- Keeps dust out of the USB-C port on a camera handle and must not get lost when open.
- Datum: port centre, x across the handle, depth inward from the crest of the housing.
- Housing: outside radius 16.5 about an axis along the handle, wall 1.5. Port opening 13 (x) × 7.1, corners R2.4. A Ø1.6 hole at x 9.5 is free for holding the flap.
- Socket: shell 8.94 × 3.16, its mouth 1.5 deep.
- Opens by hand and swings 120°, so that a cable's plug can enter.
- Lies under the user's fingers, so it should stand no more than 1 mm above the surface.
- Outdoors up to 40 °C, opened daily. 3,000 a year.

Plug, hinge and tether can be one piece if it is elastic, so the flap is silicone, compression moulded. It needs no pin and no spring.

A skin 0.7 mm thick follows the housing's curve and covers the opening with a margin of 0.5 mm or more. On one side it runs on to x = 11, where a 1.6 mm peg goes through the spare hole. The peg's barb is 2.2 mm across and snaps behind the wall. The skin between opening and peg bends as the hinge.

The skin's free end alone would give no hold for opening: it passes the plug by only 0.5 mm and lies tight on the housing. So a tab 6 mm wide runs on from it by 3 mm, from x = -7.2 to x = -10.2, with its underside 0.3 mm off the housing for a fingernail. The tab is soft and gives way to a thicker nail. At 0.7 mm thick it stands 1 mm above the surface, which is just allowed. It laps 1 mm over the skin, so that its root has the full thickness too.

The plug is 13.4 × 7.5 mm, 0.2 mm larger than the opening on every side, so it holds by its own squeeze. The socket's shell reaches into that space, so the plug is hollowed by a 9.4 × 3.6 mm slot that clears the shell by about 0.2 mm. This keeps out dust, but it isn't a watertight seal.

The model, in OpenSCAD:

```openscad
/*
Port flap, in its place on the handle.

The origin is at the foot of the handle, in its middle; z runs up the handle and y to the rear.
The brief's axis, that of the housing's radius, is at y = 4.
The port's centre on the housing's crest is at (0, 20.5, 138); the brief's x runs toward -x here.
*/

$fn = 96;

eps = 0.01;

RADIUS = 16.5;
FLAT = 8;
CAP_H = 9.5;
FLANGE_T = 3;
BODY_L = 134;
BODY_Z0 = CAP_H + FLANGE_T;
BODY_Z1 = BODY_Z0 + BODY_L;
TOP_Z = BODY_Z1 + FLANGE_T;
SEAM_Y = 10.5;  // the housing's edge, from the middle of the handle
WALL = 1.5;
GAP = 0.2;
BOARD_T = 1;
REAR_Y = SEAM_Y + BOARD_T;
PORT_Z = 138;
PORT_W = 13;
PORT_H = 7.1;
PORT_R = 2.4;
USB_H = 7.5;
TETHER_X = 9.5;
TETHER_D = 1.6;
FLAP_T = 0.7;
FLAP_SQUEEZE = 0.2;
// the brief's x; the last 1 mm laps over the skin
TAB_X0 = -10.2;
TAB_X1 = -6.2;
TAB_W = 6;
TAB_R = 1;
TAB_GAP = 0.3;

root = FLAT / 2 + sqrt(pow(RADIUS - WALL, 2) - pow(TETHER_X + 1.1, 2));

// The plane at y that faces the rear, with its origin at the brief's x and the port's height.
module rear(y, x = 0) {
    translate([-x, y, PORT_Z]) rotate([90, 0, 180]) children();
}

// The handle's section at that radius, over its full height.
module column(radius) {
    linear_extrude(TOP_Z + CAP_H)
        hull()
            for (y = [-FLAT / 2, FLAT / 2])
                translate([0, y]) circle(r = radius, $fn = 360);
}

module rounded_rect(w, h, r) {
    offset(r = r) square([w - 2 * r, h - 2 * r], center = true);
}

module flap() {
    difference() {
        rear(SEAM_Y, 1.9)
            linear_extrude(RADIUS)
                rounded_rect(PORT_W + 5.2, PORT_H + 1, PORT_R);
        translate([0, 0, -eps]) column(RADIUS);
    }
}

module plug() {
    rear(REAR_Y + USB_H - 1.3)
        linear_extrude(RADIUS)
            rounded_rect(PORT_W + 2 * FLAP_SQUEEZE, PORT_H + 2 * FLAP_SQUEEZE, PORT_R + FLAP_SQUEEZE);
}

// the tab for a fingernail, which stands off the housing
module tab() {
    difference() {
        intersection() {
            rear(SEAM_Y, (TAB_X0 + TAB_X1) / 2)
                linear_extrude(RADIUS)
                    rounded_rect(TAB_X1 - TAB_X0, TAB_W, TAB_R);
            column(RADIUS + TAB_GAP + FLAP_T);
        }
        translate([0, 0, -eps]) column(RADIUS + TAB_GAP);
    }
}

// the tether's barbed peg
module peg() {
    rear(root - eps, TETHER_X) cylinder(h = RADIUS, d = TETHER_D);
    rear(root - 1.2, TETHER_X) cylinder(h = 1.2, r1 = 0.6, r2 = 1.1);
}

module socket() {
    rear(REAR_Y)
        linear_extrude(USB_H + GAP)
            hull()
                for (x = [-1, 1])
                    translate([x * (9.4 - 3.6) / 2, 0]) circle(d = 3.6);
}

difference() {
    intersection() {
        union() {
            flap();
            plug();
            peg();
        }
        column(RADIUS + FLAP_T);
    }
    socket();
}
tab();
```
